- Keeps one phase of a 230 V motor winding apart from the two others where their coil ends cross outside the stack.
- Beneath it lies one coil group: an arc of 114°, radii 88.5 to 101, its top 29 mm from the stack's face.
- Above it, from 29.5 mm, coils of the other phases cross between radii 69 and 97.
- Six legs of those coils rise past the group's inner side, within the middle 64° and inside radius 88.
- An upright film, a part of its own, stands between these legs and the group: radii 88 to 88.5, over the same 64°, from 3 to 29 mm off the stack's face. Its top edge meets this part's underside.
- Three groups share each stack end, 120° apart.
- It is laid in by hand before the upper coils are wound, then varnished in. Class F, 155 °C.
- 2400 a year.

Only 0.5 mm is free between the two layers, so this is a flat film of exactly that thickness. PPSU stands the class F temperature and can be cut in one stroke on a steel-rule die.

The film spans 119°. That covers the 114° group with 2.5° to spare at each end, and leaves 1° to the next separator. Its outer radius of 99.7 mm reaches 2.5 mm past the crossing coils, and its inner radius of 70.2 mm covers nearly all their width.

Over the middle 64° the inner edge steps out to radius 88, which lets the six legs rise and still covers the top edge of the upright film behind them. The two full-width ends that remain lie under the coils where they turn across. The varnish holds the film, so it needs no tabs or holes.

The part in FreeCAD (millimetres):

```python
"""Phase separator. It covers a whole outer group where the two other phases cross it, and is notched for their legs.

The origin is on the motor's axis; z = 0 is the film's underside, 29 mm from the stack's face, and z points away from the stack.
"""

import FreeCAD as App
import Part
from FreeCAD import Vector

VARNISH = 0.02
STRAND_R = 3.2
OUTER_RADII = (91.7, 94.7, 97.7)
SEPARATOR = 0.5
SEPARATOR_ARC = 119
LEG_ARC = 64
LEG_R = OUTER_RADII[0] - STRAND_R - VARNISH - SEPARATOR
INNER_FROM = 72.2


def sector(r, arc):
    slice_of = Part.makeCylinder(r, SEPARATOR, Vector(0, 0, 0), Vector(0, 0, 1), arc)
    return slice_of.rotated(Vector(0, 0, 0), Vector(0, 0, 1), -arc / 2)


separator = sector(OUTER_RADII[-1] + 2, SEPARATOR_ARC)
separator = separator.cut(Part.makeCylinder(INNER_FROM - 2, SEPARATOR))
separator = separator.cut(sector(LEG_R, LEG_ARC))

result = separator.removeSplitter()
Part.show(result)
```
